Datum: the shoulder pivot; x along the arm's lower link, angles counted from x upward.

- Carries one side of the link on its pivot pin (13.94 mm) and stops the arm at both ends of travel.
- Link tube: 38 mm diameter, centred on x, starting at x = 30. The piece joins the tube's side.
- Room across the link: 19 to 23.3 mm from the tube's middle, where the pin's head begins.
- Stop: an 8 mm pin on the fixed post, 30 mm from the pivot, passes through this plane. Seen from the link it moves between 135 and 267 degrees, and must be stopped at both.
- A motor bracket bears on this piece's lower edge, level with the tube's underside.
- The drive cuts off at 80 N m.
- One a year.

Pivot, stops and tube all meet in one plane, so a flat plate does the whole job: 4 mm thick within the 4.3 mm available, cut by laser and welded to the tube. The 14 mm pivot hole is reamed after welding, in line with its partner across the link.

The tail overlaps the tube by 36 mm and is as high as the tube, so its lower edge is flush for the motor bracket.

Two ears stop the pin. Their edges run parallel to the pin's radius, set back 4 mm, half its diameter, so it lands squarely at 135 and 267 degrees. At 80 N m it pushes with 80 / 0.030 = 2,670 N. The upper ear is 14 mm wide at its root, 15 mm from the contact, which gives about 300 MPa. S235 would yield; S355 holds.

CAD program (CadQuery, mm):

```python
"""Shoulder lug."""

import math
import cadquery as cq


def sin(degrees):
    return math.sin(math.radians(degrees))


def cos(degrees):
    return math.cos(math.radians(degrees))


def polar(radius, degrees):
    return (radius * cos(degrees), radius * sin(degrees))


STOP_PIN_D = 8
STOP_R = {"Shoulder": 30, "Elbow": 36}
TUBE_D = 38
TUBE_R = TUBE_D / 2
SHOULDER_STOPS = (3, 135)
CHEEK_T = 4


def ear(angle, way, radii):
    """The corners of a lug's edge that the stop pin meets, turning that way, at that angle."""
    dx, dy = polar(STOP_PIN_D / 2, angle + way * 90)
    return [(x + dx, y + dy) for x, y in (polar(r, angle) for r in radii)]


LUG_CORNER_R = 3
EAR = (15, STOP_R["Shoulder"] + 7)
SHOULDER_LUG = [(66, TUBE_R), (8, TUBE_R), (-13, 35), *ear(270 - SHOULDER_STOPS[1], -1, EAR[::-1]), (-17, 4), (-14, -11),
                *ear(270 - SHOULDER_STOPS[0], 1, EAR), (14, -37), (16, -TUBE_R), (66, -TUBE_R)]
PIVOT_D = 14

plate = (
    cq.Workplane("XY")
    .polyline(SHOULDER_LUG)
    .close()
    .extrude(CHEEK_T)
    .edges("|Z")
    .fillet(LUG_CORNER_R)
    .faces(">Z")
    .workplane(origin=(0, 0, 0))
    .hole(PIVOT_D)
)

result = plate
```
